Between a flanged bearing housing and the inside of a hull plate, something must set the gap so that an O-ring seals while the joint stays rigid. On the shaft axis, the flange is 110 mm across, the housing's body 66 mm, and the hole in the plate 66.4 mm. Four M8 screws on an 85 mm circle clamp the joint, which carries 120 N m of drive torque. The O-ring is 68 x 2 mm and lies round the body. The outside is wet with salt water and the hull must reach IP65. 80 are needed a year.

If the O-ring alone filled the gap, the flange would rock and the screws would lose their preload. A metal ring carries the clamping force, and its thickness sets the squeeze: 1.5 mm against a 2 mm cord is a quarter.

So the part is a flat ring of 1.5 mm 5052-H32 sheet, and the sheet's own thickness does the work without machining. The bore is 72.4 mm. The O-ring is 72 mm outside, so it drops in and is held in place, with room to spread towards the 66 mm body. That turns the bore into the groove, and neither housing nor hull plate needs one.

The outside is 108 mm, just within the flange. The four holes are 8.4 mm, close on M8, so the screws centre the ring. That leaves 2.1 mm of metal between each hole and the bore. A laser cuts it complete.

The part in CadQuery (millimetres):

```python
"""Housing shim."""

import cadquery as cq

CLEAR = {3: 3.4, 4: 4.5, 5: 5.5, 6: 6.6, 8: 9, 10: 11, 12: 12.5}  # clearance holes
HOUSING_FLANGE = 110
HOUSING_SHIM = (72.4, 1.5)
GEAR_PCD = 85

result = (
    cq.Workplane("XY")
    .circle(HOUSING_FLANGE / 2 - 1)
    .circle(HOUSING_SHIM[0] / 2)
    .polarArray(GEAR_PCD / 2, 45, 360, 4)
    .circle(CLEAR[8] / 2 - 0.3)
    .extrude(HOUSING_SHIM[1])
)
```
